Wax pellets are poured into a heated tank several times a day, and this part covers its mouth; it should open with one hand, 15 N at most, and stay at any angle. Take y back and z up from the front edge of its recess, at the recess floor: the recess is 456 mm wide and 1.5 deep and runs back to the cabinet's rear face at y 196. Two torque hinges of 0.8 N m each turn about a line at y 209.5, z -23.5, centred at x ±150; their moving leaves lie upright with their front faces at y 204 and have two M4 countersunk holes each, 25 mm apart at z -11. A knob with an M4 thread is gripped at y 44, z 18.5. We need 300 a year.

Weight is the first question, since the hinges already take 1.6 N m. In 2 mm aluminium the lid and its knob add 0.58 N m, and the knob is 0.171 m from the hinge line: 2.18 / 0.171 = 12.8 N. The same shape in 1.5 mm steel would weigh over twice as much and need about 16 N. The hinges' 1.6 N m also holds the aluminium lid at any angle.

It is laser cut, folded once and powder coated. The top is 454 mm wide, 1 mm clear of the recess at each side and at the front, and lies flat on the recess floor. At the rear it passes over the cabinet's edge and turns down in a flange whose outer face meets the hinge leaves. The flange also stiffens the long rear edge.

Four 5.4 mm holes in the flange take pressed-in M4 nuts, so the hinge screws go in from behind.

The part in FreeCAD (millimetres):

```python
"""Tank lid.

y runs back from the cabinet's front and z up from the bench:
the recess's front edge is at y 346, its floor at z 373.5.
"""

import math

import FreeCAD as App
import Part
from FreeCAD import Vector

T = 1.5
BACK_Y = 542
TOP_Z = 375
CLINCH_HOLE = 5.4
M4_HOLE = 4.5
LID_T = 2
LID_W = 454
LID_Y = 347
LID_KNOB_Y = 390
HINGE_X = 150
HINGE_Z = 350
HINGE_PITCH = 25
HINGE_OFF = 8
HINGE_XS = [side * HINGE_X + k * HINGE_PITCH / 2 for side in (-1, 1) for k in (-1, 1)]

rear = BACK_Y + HINGE_OFF
under = TOP_Z - T
bottom = HINGE_Z + 3
r_in = LID_T
r_out = r_in + LID_T
bend_y = rear - r_out
bend_z = under - r_in


def point(y, z):
    """A point of the section, on the lid's left side."""
    return Vector(-LID_W / 2, y, z)


def bend(r):
    """The quarter arc of the fold, from the top to the rear."""
    d = r * math.sqrt(0.5)
    return Part.Arc(
        point(bend_y, bend_z + r), point(bend_y + d, bend_z + d), point(bend_y + r, bend_z)
    ).toShape()


section = Part.Wire([
    Part.makeLine(point(LID_Y, under + LID_T), point(bend_y, under + LID_T)),
    bend(r_out),
    Part.makeLine(point(rear, bend_z), point(rear, bottom)),
    Part.makeLine(point(rear, bottom), point(rear - LID_T, bottom)),
    Part.makeLine(point(rear - LID_T, bottom), point(rear - LID_T, bend_z)),
    bend(r_in),
    Part.makeLine(point(bend_y, under), point(LID_Y, under)),
    Part.makeLine(point(LID_Y, under), point(LID_Y, under + LID_T)),
])
lid = Part.Face(section).extrude(Vector(LID_W, 0, 0))

front_corners = [
    e for e in lid.Edges
    if abs(e.CenterOfMass.y - LID_Y) < 0.001 and abs(e.Length - LID_T) < 0.001
]
lid = lid.makeFillet(2, front_corners)

holes = [Part.makeCylinder(M4_HOLE / 2, LID_T + 2, Vector(0, LID_KNOB_Y, under - 1))]
for x in HINGE_XS:
    holes.append(Part.makeCylinder(
        CLINCH_HOLE / 2,
        LID_T + 2,
        Vector(x, rear - LID_T - 1, HINGE_Z + HINGE_PITCH / 2),
        Vector(0, 1, 0),
    ))
lid = lid.cut(holes)

result = lid
Part.show(result)
```
